- Needed: the cover of a small indoor toy quadcopter, styled as a spacecraft with two exhausts at the tail.
- Datum: craft centre at the cover's lower edge; +y is front, sizes in mm.
- It sits over a plate that lies within an ellipse of 37.2 x 45.2, with its top at 0. The plate has 3.2 recesses, 0.3 deep, at (±15.8, 0), with 1.6 holes for 1.4 x 6 screws from below.
- Four 3 square arms leave on the 45° lines, axes 1.8 up.
- Inside are a 26 x 32 board with its top at 7.6, and an antenna wire that arches to 15.
- Two 3.0 lamps with 3.8 flanges must shine to the rear.
- Guard rings, 64 across, stand at (±43, ±43). Height is limited to 25.
- It must let 2.4 GHz through, let warm air out and take knocks in crashes of a 50 g craft.
- 100,000 a year.

A radio window that also takes knocks points to plastic, and the volume to injection moulding; ABS gives a good visible surface. The shell is an egg, 40 x 48 mm at the rim and 18.8 mm high, with a 1.4 mm wall. It covers the board and the antenna's arch.

The sides lean inward, so the mould opens straight up. Only the tail with its exhausts needs a slide, drawn to the rear. Their mouths have a 6 mm bore in a 7.8 mm outside, which leaves a 0.9 mm lip. Behind each, a 1.1 mm bulkhead has a 3.1 mm hole for the lamp, whose flange stops against it from inside. The niche that makes room for each lamp starts 3.5 mm above the rim, where the leaning wall stands clear of its outer rear corner. If it started level with the bulkhead's lower edge, at 5.6 mm, that corner would cut about 0.3 mm into the wall, and the ledge left under it would catch the core.

Three pairs of slots in the front let warm air out; cavity and core meet through them, so they need no slide. Four notches clear the arms by about 0.2 mm. The two screw bosses reach 0.3 mm below the rim into the plate's recesses and locate the cover. A 1 mm rib ties each to the wall.

The model, in build123d:

```python
"""Canopy."""

import functools
import math
from build123d import *

ROTOR_SPACING = 86
ROTOR_R = ROTOR_SPACING / math.sqrt(2)
DRAFT, LEAST_DRAFT = 1, 0.6
ARM = 3
ARM_Z = 30
ARM_LENGTH = 46
ARM_STOP = 5.8
PILOT_D = 1.1
PILOT_DEPTH = 9.5
BOSS_D = 3.2
RIM_Z = 28.2
CANOPY_W, CANOPY_L, CANOPY_H, CANOPY_FULLNESS = 40, 48, 18.8, 1.1
CANOPY_WALL = 1.4
EXHAUST_X, EXHAUST_Z, EXHAUST_MOUTH_Y, EXHAUST_ROOT_Y = 8.5, 9.8, -25.2, -9
EXHAUST_D, EXHAUST_ROOT_D, EXHAUST_BLEND = 7.8, 10, 1.5
EXHAUST_BORE_D = 6  # leaves the thinnest lip that ABS fills
LAMP_Y, LAMP_WALL, LAMP_NICHE_W, LAMP_NICHE_Z, LAMP_NICHE_TOP, BULKHEAD_Z = -18, 1.1, 4.4, 3.5, 12.2, 5.6
VENT_X, VENT_W, VENTS = 1.6, 1.2, [(15.5, 5.1), (18.4, 4.1), (21.1, 3)]  # inner end, width, (y, length)
PANEL_LINE = [(12.2, 17.6), (8.5, 11.4), (6.8, 3.5), (6.6, -6), (8.2, -11.5)]  # a cross line joins each pair of inner points
TAIL_LINE = [(4.2, -16.4), (2.6, -19.4), (1.8, -21.8)]  # from there straight down to the rim
PANEL_LINE_W, PANEL_LINE_DEPTH = 0.5, 0.3
TAIL_HOLE_D, TAIL_HOLE_Z = 1, 4.8
NOTCH_PLAY = 0.2
CANOPY_BOSS_X, CANOPY_BOSS_SINK, RIB_T = 15.8, 0.3, 1
ARM_START = ROTOR_R - ARM_STOP - ARM_LENGTH
LAMP_D = 3
UP = (Align.CENTER, Align.CENTER, Align.MIN)


@functools.cache
def dome(inset=0):
    """The canopy's egg on z = 0, or the same drawn in by inset all round."""
    half, high = CANOPY_W / 2 - inset, CANOPY_H - inset
    with BuildPart() as egg:
        with BuildSketch(Plane.XZ.rotated((0, 0, 160))):
            with BuildLine():
                Bezier((half, 0), (half - high * math.tan(math.radians(DRAFT)), high), (0, high), weights=[1, CANOPY_FULLNESS, 1])
                Polyline((0, high), (0, 0), (half, 0))
            make_face()
        revolve(axis=Axis.Z)
        scale(by=(1, (CANOPY_L / 2 - inset) / half, 1), about=(0, 0, 0))
    return egg.part


def exhaust_planes(y):
    """On the two exhausts' axes at y, looking forward."""
    return [Plane((side * EXHAUST_X, y, EXHAUST_Z), x_dir=(0, 0, -1), z_dir=(0, 1, 0)) for side in (1, -1)]


def lamp_blocks(y0, y1, width, bottom, top, taper):
    """Behind each exhaust, a drafted block from y0 to y1."""
    with BuildPart() as both:
        with BuildSketch(Plane.XY.offset(bottom)):
            with Locations((EXHAUST_X, y0), (-EXHAUST_X, y0)):
                Rectangle(width, y1 - y0, align=(Align.CENTER, Align.MIN))
        extrude(amount=top - bottom, taper=taper)
    return both.part


def vents():
    with BuildPart() as slots:
        with BuildSketch(Plane.XY.offset(CANOPY_H)):
            for y, length in VENTS:
                with Locations((VENT_X + length / 2, y), (-VENT_X - length / 2, y)):
                    RectangleRounded(length + 0.1, VENT_W + 0.1, 0.5)
        extrude(amount=2 - CANOPY_H, taper=LEAST_DRAFT)
    return slots.part


def exhaust_bores():
    """The two mouths, each with the lamp's seat at its bottom, and the pinhole in the tail."""
    depth = LAMP_Y - LAMP_WALL - EXHAUST_MOUTH_Y
    with BuildPart() as bores:
        with Locations(*exhaust_planes(EXHAUST_MOUTH_Y)):
            Cone(EXHAUST_BORE_D / 2, EXHAUST_BORE_D / 2 - depth * math.tan(math.radians(DRAFT)), depth, align=UP)
            Cylinder(LAMP_D / 2 + 0.05, depth + LAMP_WALL + 0.1, align=UP)
        with Locations(Plane((0, EXHAUST_MOUTH_Y, TAIL_HOLE_Z), z_dir=(0, 1, 0))):
            Cylinder(TAIL_HOLE_D / 2, 3.6, align=UP)
    return bores.part


def arm_notches():
    with BuildPart() as notches:
        with BuildSketch():
            with PolarLocations(ARM_START + 10, 4, 45):
                Rectangle(8, ARM + 2 * NOTCH_PLAY + 0.2)
        extrude(amount=ARM_Z + ARM / 2 + NOTCH_PLAY - RIM_Z, taper=2 * DRAFT)
    return notches.part


@functools.cache
def make_canopy():
    """The rim lies on z = 0."""
    with BuildPart() as grooves:
        with BuildSketch():
            with BuildLine():
                Spline(*PANEL_LINE)
                Spline(*TAIL_LINE, tangents=[(-1, -1), (0, -1)])
                Line(TAIL_LINE[-1], (TAIL_LINE[-1][0], -CANOPY_L / 2 - 1))
            trace(line_width=PANEL_LINE_W)
            mirror(about=Plane.YZ)
            for x, y in PANEL_LINE[1:-1]:
                with Locations((0, y)):
                    Rectangle(2 * x, PANEL_LINE_W)
        extrude(amount=CANOPY_H + 1)
        add(dome(PANEL_LINE_DEPTH), mode=Mode.SUBTRACT)
    with BuildPart() as room:
        add(dome(CANOPY_WALL))
        # a bulkhead behind each exhaust, with a niche for the lamp
        add(lamp_blocks(EXHAUST_MOUTH_Y, LAMP_Y - 0.05, EXHAUST_D + 0.4, BULKHEAD_Z, CANOPY_H, -LEAST_DRAFT), mode=Mode.SUBTRACT)
        # the niche starts lower, where the leaning wall is clear of its corner, so that the core lets go; its rear face lies in the bulkhead's drafted plane
        niche_y = LAMP_Y - 0.05 - (BULKHEAD_Z - LAMP_NICHE_Z) * math.tan(math.radians(LEAST_DRAFT))
        add(lamp_blocks(niche_y, EXHAUST_ROOT_Y, LAMP_NICHE_W, LAMP_NICHE_Z, LAMP_NICHE_TOP, LEAST_DRAFT))
        # two screw bosses, each tied to the wall by a rib
        with BuildSketch():
            with Locations((CANOPY_BOSS_X, 0), (-CANOPY_BOSS_X, 0)):
                Circle(BOSS_D / 2)
            with PolarLocations(CANOPY_BOSS_X + 2.5, 2):
                Rectangle(5, RIB_T)
        extrude(amount=CANOPY_H, taper=-LEAST_DRAFT, mode=Mode.SUBTRACT)
    with BuildPart() as canopy:
        add(dome())
        with Locations(*exhaust_planes(EXHAUST_MOUTH_Y)):
            Cone(EXHAUST_D / 2, EXHAUST_ROOT_D / 2, EXHAUST_ROOT_Y - EXHAUST_MOUTH_Y, align=UP)
        fillet([e for e in canopy.edges(Select.LAST) if e.geom_type == GeomType.BSPLINE and e.center().Y < EXHAUST_ROOT_Y and e.center().Z > 1], EXHAUST_BLEND)
        add(grooves.part, mode=Mode.SUBTRACT)
        add(room.part, mode=Mode.SUBTRACT)
        add(exhaust_bores(), mode=Mode.SUBTRACT)
        add(arm_notches(), mode=Mode.SUBTRACT)
        add(vents(), mode=Mode.SUBTRACT)
        with Locations((CANOPY_BOSS_X, 0, -CANOPY_BOSS_SINK), (-CANOPY_BOSS_X, 0, -CANOPY_BOSS_SINK)):
            Cylinder(BOSS_D / 2 - 0.1, CANOPY_BOSS_SINK, align=UP)
            Cone(PILOT_D / 2 + 0.02, PILOT_D / 2 - 0.08, PILOT_DEPTH, align=UP, mode=Mode.SUBTRACT)
    return canopy.part


result = make_canopy()
```
